The electronics of a robot joint sit in the open end of a cast barrel. This cover closes it against dust, splashes and knocks. Height zero is where the barrel's sloping rim plane crosses its axis; the rim rises at 16° towards +x.

- Barrel: 150 mm across, raw and painted, straying by up to 0.7 mm a side.
- Six M3 threads, 7.5 mm deep, on 68.5 mm radius: at 30 and 330° their bosses end at +15.5 mm, at 90 and 270° at −1.5 mm, at 150 and 210° at −18.5 mm.
- Rubber gasket on the rim, 2 mm thick, to be squeezed to about 1.5 mm.
- Nylon sealing washer under each screw head, 6 mm across and 0.5 mm thick.
- Tallest component: 13.1 mm, 34 mm from the axis.
- Screw heads must not stand out; people work beside the arm.
- IP54, 0 to 50 °C outside, barrel up to about 75 °C.
- 8,000 a year.

At 8,000 a year a mould pays, and ASA stands weather, knocks and a warm barrel. The shell is 3 mm thick, its sides taper inwards for release, and the upper edge has a 10 mm radius so that nobody meets a corner.

The barrel is raw, so the skirt must not touch it. It stands 1 mm clear a side, more than the 0.7 mm the casting strays, is 1.3 mm thick and hangs 1.5 mm below the rim. The gasket's recess is 1.6 mm deep along the axis, or 1.54 mm square to the sloping rim, which sets the squeeze.

Because the rim slopes, the six bosses lie at three heights. I let the screws differ instead of making the roof follow: 16, 30 and 40 mm long, each with its head in a slot open to the side. All six heads are sunk. At the two highest the rounded edge sets the length: with 20 mm screws the outer edges of their heads would stand just under 1 mm proud of it, which the brief forbids. For 16 mm screws the seats lie 4 mm lower, which sinks the heads by 3 mm, and the screws still reach 6 mm into the thread. The walls round the slots run down to the bosses as columns. The roof slopes by only 4° and clears the tallest component by over 10 mm.

CAD program (FreeCAD, mm):

```python
"""Large cap. z = 0 lies 58.5 below the brief's height zero, which is rim_z here."""

import math
import FreeCAD as App
import Part
from FreeCAD import Vector

CLEAR = {2.5: 2.9, 3: 3.4, 4: 4.5, 5: 5.5, 6: 6.6, 8: 8.5, 10: 11}
SKIRT_H = 1.5
BEAD_H = 3.5
CAP_THREAD = 7.5
SKIRT_GAP, SKIRT_T = 1, 1.3  # a side, over the raw barrel: casting, moulding and paint together stray by 0.7
GASKET_ROOM = 1.6
CAP_SCREW_LENGTHS = (16, 30, 40)  # at the highest bosses, the head of a 20 would stand proud of the rounded edge

body_r = 75
rim_z, rim_slant = 58.5, 16
top_z, top_slant = 89, 4
cap_round, cap_wall = 10, 3
cap_screw_r = body_r - 6.5


def tan(degrees):
    return math.tan(math.radians(degrees))


def slanted(z, degrees):
    return App.Placement(Vector(0, 0, z), App.Rotation(Vector(0, 1, 0), -degrees))


def raised(z):
    return App.Placement(Vector(0, 0, z), App.Rotation())


def rim_height(x):
    return rim_z + x * tan(rim_slant)


def cap_bosses():
    """The spot-faced top of each boss that takes a cap screw."""
    out = []
    for a in (30, 90, 150, 210, 270, 330):
        z = round(rim_height(cap_screw_r * math.cos(math.radians(a))) - 1.5, 1)
        turn = App.Placement(Vector(), App.Rotation(Vector(0, 0, 1), a))
        out.append(turn * App.Placement(Vector(cap_screw_r, 0, z), App.Rotation()))
    return out


def oval(r, z, slant):
    """A slanted cut through a cylinder of radius r."""
    ellipse = Part.Ellipse(Vector(), r / math.cos(math.radians(slant)), r)
    # the seam lies at +y, where a screw's slot passes
    edge = ellipse.toShape(math.pi / 2, math.pi / 2 + 2 * math.pi)
    edge.Placement = slanted(z, slant)
    return Part.Wire([edge])


def slot_wire(r, z):
    return Part.Wire([
        Part.Arc(Vector(0, r, z), Vector(-r, 0, z), Vector(0, -r, z)).toShape(),
        Part.LineSegment(Vector(0, -r, z), Vector(10, -r, z)).toShape(),
        Part.Arc(Vector(10, -r, z), Vector(10 + r, 0, z), Vector(10, r, z)).toShape(),
        Part.LineSegment(Vector(10, r, z), Vector(0, r, z)).toShape(),
    ])


def slot(width, height, draft, placement):
    """A slot from the screw's axis outwards, which widens upwards."""
    wires = [slot_wire(width / 2, 0), slot_wire(width / 2 + height * tan(draft), height)]
    return Part.makeLoft(wires, True, True).transformed(placement.toMatrix())


def round_top(shape, radius):
    top = max(shape.Faces, key=lambda f: f.CenterOfMass.z)
    return shape.makeFillet(radius, top.Edges)


def cap_screws():
    """Boss and seat of each cap screw: the longest whose head stays below the roof's plane; CAP_SCREW_LENGTHS allows for the rounded edge."""
    out = []
    for boss in cap_bosses():
        room = top_z + boss.Base.x * tan(top_slant) - boss.Base.z
        length = max(n for n in CAP_SCREW_LENGTHS if n <= max(room + 2, CAP_SCREW_LENGTHS[0]))
        out.append((boss, boss * raised(length - CAP_THREAD + 1)))
    return out


def cap_skin():
    bead_z, bead_r = rim_z + BEAD_H, body_r + SKIRT_GAP + SKIRT_T
    skin = Part.makeLoft([oval(body_r - 0.2, bead_z - 1, rim_slant), oval(body_r - 2, top_z, top_slant)], True, True)
    skin = round_top(skin, cap_round)
    skirt = Part.makeLoft([oval(bead_r + 0.05, rim_z - SKIRT_H, rim_slant), oval(bead_r, bead_z, rim_slant)], True, True)
    skin = skin.fuse(skirt)
    for _, seat in cap_screws():
        skin = skin.cut(slot(6.4, 20, 2, seat))
    return skin


def cap_room():
    """What the mould's core forms: the hollow, the skirt's recess and the screw holes."""
    room = Part.makeLoft([oval(body_r - 0.2 - cap_wall, rim_z, rim_slant),
                          oval(body_r - 1.9 - cap_wall, top_z - cap_wall, top_slant)], True, True)
    room = round_top(room, cap_round - cap_wall)
    for boss, seat in cap_screws():
        room = room.cut(slot(6.9, 60, 1, boss * raised(-3)))
        room = room.cut(slot(9.8, 60, 1, seat * raised(-2)))
    recess = Part.makeLoft([oval(body_r + SKIRT_GAP + 0.2, rim_z - 5, rim_slant),
                            oval(body_r + SKIRT_GAP - 0.05, rim_z + GASKET_ROOM, rim_slant)], True, True)
    room = room.fuse(recess)
    for boss, seat in cap_screws():
        room = room.cut(Part.makeCone(3.2, 3.3, 4).transformed(boss.toMatrix()))
        height = seat.Base.z - boss.Base.z
        hole = Part.makeCone(CLEAR[3] / 2 + height * tan(0.6), CLEAR[3] / 2, height)
        room = room.fuse(hole.transformed(boss.toMatrix()))
    return room


result = cap_skin().cut(cap_room())
Part.show(result)
```
